At the top of its stroke a robot's tool flange must meet a soft buffer before it hits anything else. This part holds the buffer under the spline nut that guides the 20 mm quill.

Measured downward from the nut's flange, on the quill's axis:
- The nut's fixed outer ring is 64 mm across, in a recess of 64.6 mm. Six holes for M4 on a 56 mm circle, the first at 30°, have threads behind them.
- Inside 38 mm the nut turns. Its tail is 32 mm across and reaches 23 mm down.
- Buffer: a urethane ring, 22 × 34 × 8 mm. Its lower face must lie at 34 mm.
- A cover below has a 40.8 mm hole. At the six screws it lies 5 mm down, over their heads.

Overrun: 6.8 kg arriving at 1.1 m/s, with up to 390 N from the drive. The turning parts must stay untouched. It is seen from below. 1,000 a year.

The blow must go to the nut's fixed ring and miss the part that turns. So this is a turned 6061 sleeve with a 2.5 mm flange, clamped under the same six M4 screws that hold the nut. Their button heads, 2.2 mm high, stay 0.3 mm clear of the cover.

The body is 40 mm across to pass the cover. Inside, it is relieved to 39.6 mm at the nut's face and bored 33.2 mm around the tail, which leaves 0.6 mm at the side and below. Under that a 2.4 mm shelf with a 22 mm hole carries the buffer. A cup 4 mm deep holds half the buffer's height, where it is bonded, and the other half stands out to meet the flange.

The quill and its load bring ½ × 6.8 × 1.1² = 4.1 J, and the turning nut, pulleys and rotor about 5 J more. If the buffer gives 2 mm, the drive's 390 N adds 0.8 J, the mean force is 9.9 J / 2 mm = 5 kN, and the peak perhaps 10 kN. The shelf's edge shears over 2π × 16.6 × 2.4 = 250 mm², so it sees 40 MPa in shear.

Bending is harder on it. The buffer presses with 10,000 N / 528 mm² = 19 MPa on a shelf 5.6 mm wide, which makes about 230 N mm per mm of its root, and 6 × 230 / 2.4² = 240 MPa. 6061-T6 typically yields at about 275 MPa, but bar is guaranteed only 240 MPa, so the shelf has nothing to spare against a peak that is itself a guess. The sleeve must be turned from 7075-T6 instead, to the same drawing: that yields at 450 MPa or more, some 1.9 times the stress.

The part in build123d (millimetres):

```python
"""Lower stop sleeve."""

import math
from dataclasses import dataclass
from build123d import *

NOSE_SLEEVE_R = 20
NOSE_SLEEVE_LOW = 289
QUILL_WAY = 22
BUFFER_D, BUFFER_H, BUFFER_LOW = 34, 8, 285
NUT_FLANGE = 64
NUT_FLANGE_T = 6
NUT_CIRCLE = 56
NUT_RACE = 19
SPLINE_NUT_TAIL = (16, 23)
SPLINE_SEAT = 325
PITCH = {3: 0.5, 4: 0.7, 5: 0.8, 6: 1, 16: 1}  # coarse, but for M16
CLEARANCE = {3: 3.4, 4: 4.5, 5: 5.5, 6: 6.6, 8: 9}
CAP_HEAD = {3: 5.5, 4: 7, 5: 8.5}
UP = (0, 0, 1)
CUT = Mode.SUBTRACT


def polar(r, angle, x=0, y=0):
    return x + r * math.cos(math.radians(angle)), y + r * math.sin(math.radians(angle))


def circle_of(d, count, z, first=0, x=0):
    """Points on a bolt circle."""
    return [(*polar(d / 2, first + k * 360 / count, x), z) for k in range(count)]


def outline(*corners):
    """A sketch through corners (x, y), or (x, y, radius) where they are rounded."""
    turns = []
    for before, corner, after in zip(corners[-1:] + corners[:-1], corners, corners[1:] + corners[:1]):
        at, r = Vector(*corner[:2]), corner[2] if len(corner) > 2 else 0
        a, b = (Vector(*before[:2]) - at).normalized(), (Vector(*after[:2]) - at).normalized()
        half = math.radians(a.get_angle(b)) / 2
        run = r / math.tan(half) if r else 0
        turns.append((at + a * run, at + (a + b).normalized() * (r / math.sin(half) - r) if r else None, at + b * run))
    edges = []
    for (start, middle, end), following in zip(turns, turns[1:] + turns[:1]):
        if middle is not None:
            edges.append(Edge.make_three_point_arc(start, middle, end))
        if (following[0] - end).length > 1e-6:
            edges.append(Edge.make_line(end, following[0]))
    return Face(Wire(edges))


def turned(profile, mode=Mode.ADD, plane=Plane.XY):
    """Revolves a profile of (radius, height) corners about a plane's normal."""
    revolve(Plane(plane.origin, x_dir=plane.x_dir, z_dir=-plane.y_dir) * outline(*profile), Axis(plane.origin, plane.z_dir), mode=mode)


def facing(point, way):
    return Location(Plane(point, z_dir=way))


@dataclass(frozen=True)
class Holes:
    """Like holes at points on a face, which looks along out."""
    points: list
    out: tuple
    d: float
    depth: float
    tapped: bool = False
    reamed: bool = False
    blind: bool = False
    counterbore: tuple = None
    countersink: float = 0

    @property
    def drill(self):
        return self.d - PITCH[self.d] if self.tapped else self.d

    @property
    def drill_depth(self):
        return self.depth + 3 * PITCH[self.d] if self.tapped and self.blind else self.depth

    def profile(self):
        r, mouth = self.d / 2, 0.01
        if self.counterbore:
            wide, deep = self.counterbore
            corners = [(wide / 2, mouth), (wide / 2, -deep), (r, -deep)]
        elif self.countersink:
            corners = [(self.countersink / 2 + mouth, mouth), (r, r - self.countersink / 2)]
        else:
            corners = [(r, mouth)]
        corners.append((r, -self.depth))
        if self.tapped and self.blind:
            corners += [(self.drill / 2, -self.depth), (self.drill / 2, -self.drill_depth)]
        point = self.drill / 2 * math.tan(math.radians(20)) if self.blind else 0
        return [(0, mouth), *corners, (0, -self.drill_depth - point)]

    def seats(self, lift=0):
        """Where the screws stand."""
        sunk = self.counterbore[1] if self.counterbore else 0
        return [facing(Vector(p) + Vector(self.out) * (lift - sunk), self.out) for p in self.points]

    def threads(self):
        return [{"male": False, "d": self.d, "pitch": PITCH[self.d], "from": list(p), "to": list(Vector(p) - Vector(self.out) * self.depth)} for p in self.points]


def passing(points, out, size, depth, sunk=0):
    """Clearance holes, counterbored for a cap head if sunk."""
    return Holes(points, out, CLEARANCE[size], depth, counterbore=(CAP_HEAD[size] + 1, sunk) if sunk else None)


def drill(*patterns):
    for holes in patterns:
        tool = Solid.revolve(Plane.XZ * outline(*holes.profile()), 360, Axis.Z)
        add([facing(p, holes.out) * tool for p in holes.points], mode=CUT)


NUT_FLANGE_ROOM = NUT_FLANGE + 0.6


def turn_up(profiles):
    outside, inside = profiles
    turned([*outside, *(inside[::-1] or [(0, outside[-1][1]), (0, outside[0][1])])])


SPLINE_FLANGE_Z, SLEEVE_FLANGE_T = SPLINE_SEAT - NUT_FLANGE_T, 2.5
SLEEVE_SCREWS = passing(circle_of(NUT_CIRCLE, 6, SLEEVE_FLANGE_T, 30), UP, 4, SLEEVE_FLANGE_T)


def lower_sleeve_profiles():
    """It hangs from the spline nut's flange, where its origin is, and holds the lower buffer in a cup. Heights count downward from there, so the program's up is the robot's down."""
    r, rim, race, room, cup = NOSE_SLEEVE_R, NUT_FLANGE_ROOM / 2 - 0.1, NUT_RACE + 0.8, SPLINE_NUT_TAIL[0] + 0.6, BUFFER_D / 2 + 0.05
    floor, seat, end = SPLINE_NUT_TAIL[1] + 0.6, SPLINE_FLANGE_Z - BUFFER_LOW - BUFFER_H, SPLINE_FLANGE_Z - NOSE_SLEEVE_LOW
    return ([(rim - 0.3, 0), (rim, 0.3), (rim, SLEEVE_FLANGE_T), (r, SLEEVE_FLANGE_T), (r, end - 2), (r - 1, end)],
            [(race, 0), (race, 0.5), (room, 0.5), (room, floor), (QUILL_WAY / 2, floor), (QUILL_WAY / 2, seat), (cup, seat), (cup, end - 0.5), (cup + 0.5, end)])


with BuildPart() as stop:
    turn_up(lower_sleeve_profiles())
    drill(SLEEVE_SCREWS)

result = stop.part
```
